- Carries a small lift-out drip tray in front of an upright wall, under a fluid connection.
- Datum: centre of the tray, on the plane where its edge rests.
- Tray: outer edge 56 wide and 50 deep. Its dish is 47 x 41 at the resting plane, tapers downward and hangs 11 mm below it. It lifts straight up.
- Wall: 41 mm behind the datum, with M3 threads 10 mm to either side and 14 below.
- An oven's side wall stands 33 mm to the right, and the edge of its door 29 mm.
- Load: the tray holds a few millilitres, but a hand may press on the middle of the front edge with 20 N.
- Splashes of polymer and buffer.
- Volume: 400 a year.

The tray needs a rim to rest on and a hole for its dish, which one bent sheet gives. I cut a frame of 56 x 50 mm with an opening of 47.5 x 41.5. That leaves about 0.3 mm round the dish, so the tray locates itself and still lifts out.

A 30 mm wide arm joins the frame to a flange 20 mm high, with two 3.4 mm holes for the wall's threads.

The opening leaves strips of 4.25 mm all round. A 20 N push on the front edge acts 46 mm from the back of the opening, so 915 N mm fall on the two side strips, with a section modulus of 12.75 mm³, which is 72 MPa. The weakest place is the strip behind the opening: the side strips stand outside the arm, so it carries their load to the arm in twist. On each side 10 N act 47.9 mm from its middle, and 479 N mm on a torsion modulus of 8.7 mm³ give 55 MPa of shear. With 17 MPa of bending, from the 10.9 mm between side strip and arm, that is equivalent to 97 MPa. In 2 mm sheet it would be 200 MPa, past the 140 MPa at which this soft steel may start to yield. Hence 3 mm.

It is laser-cut, bent once and powder coated against the buffer.

The model, in FreeCAD:

```python
"""Drip bracket. The brief's datum lies at x = -14, y = 59, z = 366; +x is to the right, +y toward the wall and +z up."""

import math
import FreeCAD as App
import Part
from FreeCAD import Vector

BRACKET_T = 3
BULKHEAD_Y = 100
SMALL_DRIP, SMALL_DRIP_SIZE, SMALL_DRIP_Z = (-14, 59), (56, 50, 16), 366
DRIP_SCREWS = [(-24, 352), (-4, 352)]
CLEAR = {3: 3.4, 4: 4.5}


def centred(at, w, h, radius):
    """A plate of the bracket's thickness under SMALL_DRIP_Z, centred on a point, with rounded corners."""
    corner = Vector(at[0] - w / 2, at[1] - h / 2, SMALL_DRIP_Z - BRACKET_T)
    plate = Part.makeBox(w, h, BRACKET_T, corner)
    return plate.makeFillet(radius, [e for e in plate.Edges if e.BoundBox.ZLength > BRACKET_T / 2])


def folded(start, end, y, z, y_end, z_end, t):
    """A strip of sheet from start to end along x; it rises from z_end at y, bends at z and runs back to y_end."""
    inner, outer = t, 2 * t
    cy, cz = y - outer, z - outer
    s = math.sqrt(0.5)

    def p(v, w):
        return Vector(start, v, w)

    section = Part.Wire([
        Part.LineSegment(p(y, z_end), p(y, cz)).toShape(),
        Part.Arc(p(y, cz), p(cy + outer * s, cz + outer * s), p(cy, z)).toShape(),
        Part.LineSegment(p(cy, z), p(y_end, z)).toShape(),
        Part.LineSegment(p(y_end, z), p(y_end, z - t)).toShape(),
        Part.LineSegment(p(y_end, z - t), p(cy, z - t)).toShape(),
        Part.Arc(p(cy, z - t), p(cy + inner * s, cz + inner * s), p(y - t, cz)).toShape(),
        Part.LineSegment(p(y - t, cz), p(y - t, z_end)).toShape(),
        Part.LineSegment(p(y - t, z_end), p(y, z_end)).toShape(),
    ])
    return Part.Face(section).extrude(Vector(end - start, 0, 0))


(x, y), (w, d, _) = SMALL_DRIP, SMALL_DRIP_SIZE
bracket = folded(x - 15, x + 15, BULKHEAD_Y, SMALL_DRIP_Z, y, SMALL_DRIP_Z - 20, BRACKET_T)
bracket = bracket.fuse(centred(SMALL_DRIP, w, d, 7)).removeSplitter()
bracket = bracket.cut(centred(SMALL_DRIP, w - 8.5, d - 8.5, 3))
for u, v in DRIP_SCREWS:
    bracket = bracket.cut(Part.makeCylinder(CLEAR[3] / 2, BRACKET_T, Vector(u, BULKHEAD_Y - BRACKET_T, v), Vector(0, 1, 0)))

result = bracket.removeSplitter()
Part.show(result)
```
